Each of a robot's two gearboxes counts its wheel's turns with a slotted light sensor over a holed disc, and this piece hangs the sensor from a bridge plate above. The bridge's flat underside is the datum, with four stud sockets on an 8 mm square about the origin; the sensor's base, 6.3 mm along x and 11.9 mm along y, must lie 2.7 mm below it, facing up, with its middle at y = 1.0 (outboard), so that the 3.1 mm slot at the sensor's lower end straddles the 1.8 mm disc. Four pins stand 1 mm up out of that base, 2.54 mm apart along x and 7.6 mm along y, and their 0.9 mm wires leave to the rear; a rail stands at y = 8.1, the sensor weighs 0.9 g, and two pieces are needed in all, one on each side of the robot.

Almost nothing loads this piece; its job is to put the slot in line with the disc. It is a 15.8 mm square ABS plate, 3.2 mm thick, with four studs on top for the bridge. I mill it, since two pieces need no mould and the seat sets the sensor's height.

The seat is 0.5 mm deep, which puts the sensor's base 2.7 mm below the bridge. Two channels, 3 mm wide and 1.7 mm deep, take the pins and their wires. The pins reach 1.5 mm into the plate, so 0.2 mm stays free above them. The channels' outer walls are 12.0 mm apart and also locate the 11.9 mm base. With 0.1 mm of play they cannot hold it up, so the sensor is glued into the seat, with the glue kept between the channels.

Both channels run right through. Turned half round, the same plate therefore serves the other gearbox: the 1 mm offset again points outboard and the wires can still leave to the rear.

CAD program (FreeCAD, mm):

```python
"""Barrier plate. The sensor's base sits in the seat, between the outer walls of the channels that take its pins and wires.

The origin is the middle of the plate's underside, 3.2 below the underside of the bridge; z points up."""

import FreeCAD as App
import Part
from FreeCAD import Vector

PITCH = 8
PLATE = 3.2  # one level; a beam is three
PLAY = 0.2  # between neighbours
TIGHT = 0.04  # of studs, key holes and friction pins
SOCKET = 4.8  # a made piece grips a few studs in square sockets, so that a hand presses it home
STUD_D, STUD_H = SOCKET + TIGHT, 1.7
LEAD_IN = 0.3
DISC_T = 1.8
INNER_Y = 28
BARRIER_L = 11.9
BARRIER_W = 6.3
BARRIER_SEAT, BARRIER_PLAY, CHANNEL_W, CHANNEL_DEEP = 0.5, 0.1, 3, 1.7  # in the plate: the seat, and a channel for each pair of pins


def row(count, step=PITCH):
    """Evenly spaced places about zero."""
    return [(k - (count - 1) / 2) * step for k in range(count)]


def box_on_floor(long, wide, high, y=0):
    return Part.makeBox(long, wide, high, Vector(-long / 2, y - wide / 2, 0))


def stud():
    peg = Part.makeCylinder(STUD_D / 2, STUD_H)
    top = [e for e in peg.Edges if e.CenterOfMass.z > STUD_H - 0.01]
    return peg.makeChamfer(LEAD_IN, top)


BARRIER_Y, BARRIER_PLATE_Y = INNER_Y + (PITCH + PLAY + DISC_T) / 2, INNER_Y + PITCH / 2  # middles of the counter disc and of the plate
CHANNELS_Y = [BARRIER_Y - BARRIER_PLATE_Y + y for y in row(2, BARRIER_L + BARRIER_PLAY - CHANNEL_W)]

side = 2 * PITCH - PLAY
peg = stud()
blank = box_on_floor(side, side, PLATE).multiFuse(
    [peg.translated(Vector(x, y, PLATE)) for x in row(2) for y in row(2)])

channels = [box_on_floor(2 * PITCH, CHANNEL_W, CHANNEL_DEEP, y) for y in CHANNELS_Y]
seat = box_on_floor(BARRIER_W + BARRIER_PLAY, CHANNELS_Y[1] - CHANNELS_Y[0], BARRIER_SEAT, sum(CHANNELS_Y) / 2)
plate = blank
for pocket in channels + [seat]:
    plate = plate.cut(pocket)

result = plate.removeSplitter()
Part.show(result)
```
